In a 1000 A panelboard this conductor takes the middle phase from the feeder's lug to a bolted joint on its bus bar. Datum: axis of the joint bolt; y runs toward the lug.
- It lies on the bus bar, which is 101.6 mm wide and ends at y 50.8 mm. The lug's supports, two metal heads 28 mm across, are level with the bar's top face.
- An insulating collar, 29.4 mm across, passes through at the datum. Hubs 84 mm across clamp the lap with 50 kN.
- The lug end is a standard NEMA four-hole pad: 14.3 mm holes for M12 bolts, 44.45 mm apart both ways, first row at y 94.5 mm. The lug supplied uses that row; the second serves customers' compression lugs.
- Neighbouring phases lie 168 mm to either side at the lugs. At the joint they are stacked on the same bolt, one above and one below; the upper one's bar lies 19 mm over the strap.
- At most 65 K rise, with room air only.
- 2,000 a year.

Bar and lug supports are at one level, so the strap can be straight and needs no bend. It is 101.6 × 6.35 mm round-edged copper bar, sawn to 207 mm, drilled and tinned.

Its section is 640 mm², which carries 1000 A at 1.6 A/mm². Across the first two pad holes 640 - 2 × 14.3 × 6.35 = 458 mm² remains, or 2.2 A/mm², and there the lug already shares the current. At 90 °C, which is 65 K over a room at 25 °C, copper's resistivity is 0.0219 Ω mm²/m, and from joint to lug the strap loses 0.0219/640 × 1000² × 0.0945 = 3.2 W, little for room air to carry off.

The strap runs 50.8 mm past the centre of the 30 mm joint hole, as the bar does, so the 84 mm hubs bear fully on both. Their 50 kN spreads over 4835 mm², about 10 MPa.

At the other end it stops 17.5 mm beyond the second row of holes, which leaves 10 mm of copper outside them.

CAD program (FreeCAD, mm):

```python
"""Centre strap."""

import FreeCAD as App
import Part
from FreeCAD import Vector

IN = 25.4

BAR_W = 101.6
BAR_T = 6.35
BAR_EDGE = 2.5
JOINT_Y = 245.5
JOINT_HOLE = 30
PAD_Y = 340
PAD_END = 402
NEMA_PITCH, NEMA_HOLE = 1.75 * IN, 9 / 16 * IN  # NEMA four-hole pad


def holes(shape, start, end, points, d):
    """Cuts round holes along z."""
    return shape.cut([Part.makeCylinder(d / 2, end - start, Vector(x, y, start)) for x, y in points])


def flat_bar(start, end):
    """A length of round-edged bar along y."""
    bar = Part.makeBox(BAR_W, end - start, BAR_T, Vector(-BAR_W / 2, start, 0))
    long_edges = [e for e in bar.Edges if abs(e.BoundBox.YLength - (end - start)) < 0.01]
    return bar.makeFillet(BAR_EDGE, long_edges)


def nema_holes(x, y):
    """One row of a NEMA pad, across the run of a strap."""
    return [(x - NEMA_PITCH / 2, y), (x + NEMA_PITCH / 2, y)]


def nema_pad(x, y):
    """NEMA four-hole pad. The main lug takes the first row; two-hole compression lugs lie along the run."""
    return nema_holes(x, y) + nema_holes(x, y + NEMA_PITCH)


strap = flat_bar(-BAR_W / 2, PAD_END - JOINT_Y)
strap = holes(strap, 0, BAR_T, [(0, 0)], JOINT_HOLE)
strap = holes(strap, 0, BAR_T, nema_pad(0, PAD_Y - JOINT_Y), NEMA_HOLE)

result = strap
Part.show(result)
```
